- Yearly need: 2,520,000.
- Purpose: one layer of a toothed rotor core in a stepper motor with 200 steps a turn and two phases. Six cores, each 11 mm long, share 3 N·m.
- Around it: a stator bore of 35 mm, with a radial gap of 0.07 mm. The stator's teeth are about 0.76 mm wide at the bore.
- Through it: a shaft of 11 mm whose knurl has crests of 11.1 to 11.3 mm. The core is pressed on and must not slip.
- Beside the core: a magnet ring, 32 mm outside and 11.4 mm inside, lies flat on one end. Its flux enters along the axis and leaves through the teeth.
- Layers must form a core that can be handled and pressed as one piece.
- Speed up to 1,500 rpm.

A step is a quarter of a tooth pitch in a two-phase motor, so 200 steps need 50 teeth. At 34.86 mm diameter the pitch is 2.19 mm. Grooves 1.4 mm wide leave teeth of 0.79 mm, close to the stator's. The grooves are 1.1 mm deep with round bottoms, many times the air gap, so the flux keeps to the teeth.

The sheet is stamped in a progressive die from 0.5 mm M400-50A; 22 layers make a core: 21 of these and, on top, an end layer with through holes instead of pegs, so that nothing stands up under the magnet or the next core.

The hole is 10.95 mm, 0.05 mm tight on the shaft's 11 mm seat. The knurl's crests cut into it and carry the torque, so no key is needed.

Four half-sheared pegs, 2 mm across, sit on a radius of 11 mm, midway between hole and teeth. Each presses 0.25 mm into the next sheet with 0.02 mm of grip.

Stamping alone can't hold a 0.07 mm gap over a stack, so the outside is ground to 34.86 mm h6 after the cores are on the shaft.

The model, in CadQuery:

```python
"""Rotor lamination."""

import math
import cadquery as cq

SHEET = 0.5
BORE = 35
LOCK_D = 2  # half-sheared pegs that lock each sheet to the next
LOCK_H = 0.25
LOCK_GRIP = 0.02
AIR_GAP = 0.07  # takes up the fits, run-out, the magnets' pull and the rated side load
ROTOR_D = BORE - 2 * AIR_GAP
ROTOR_TEETH = 50
ROTOR_GROOVE_W = 1.4
ROTOR_GROOVE_DEPTH = 1.1
ROTOR_HOLE = 10.95  # 0.05 tight on the seat, and the knurl's crests cut into it
ROTOR_LOCKS = 4
ROTOR_LOCK_R = 11


def polar(radius, angle):
    return radius * math.cos(math.radians(angle)), radius * math.sin(math.radians(angle))


ROTOR_LOCK_SPOTS = [polar(ROTOR_LOCK_R, 360 * k / ROTOR_LOCKS) for k in range(ROTOR_LOCKS)]

spots = ROTOR_LOCK_SPOTS
end_sheet = False

grooves = (
    cq.Workplane("XY")
    .polarArray(ROTOR_D / 2, 0, 360, ROTOR_TEETH)
    .slot2D(2 * ROTOR_GROOVE_DEPTH, ROTOR_GROOVE_W)
    .extrude(SHEET)
)
lock_holes = (
    cq.Workplane("XY")
    .pushPoints(spots)
    .circle(LOCK_D / 2)
    .extrude(SHEET if end_sheet else LOCK_H)
)

sheet = (
    cq.Workplane("XY")
    .circle(ROTOR_D / 2)
    .circle(ROTOR_HOLE / 2)
    .extrude(SHEET)
    .cut(grooves)
    .cut(lock_holes)
)
if not end_sheet:
    pegs = (
        cq.Workplane("XY")
        .workplane(offset=SHEET)
        .pushPoints(spots)
        .circle((LOCK_D + LOCK_GRIP) / 2)
        .extrude(LOCK_H)
    )
    sheet = sheet.union(pegs)

result = sheet
```
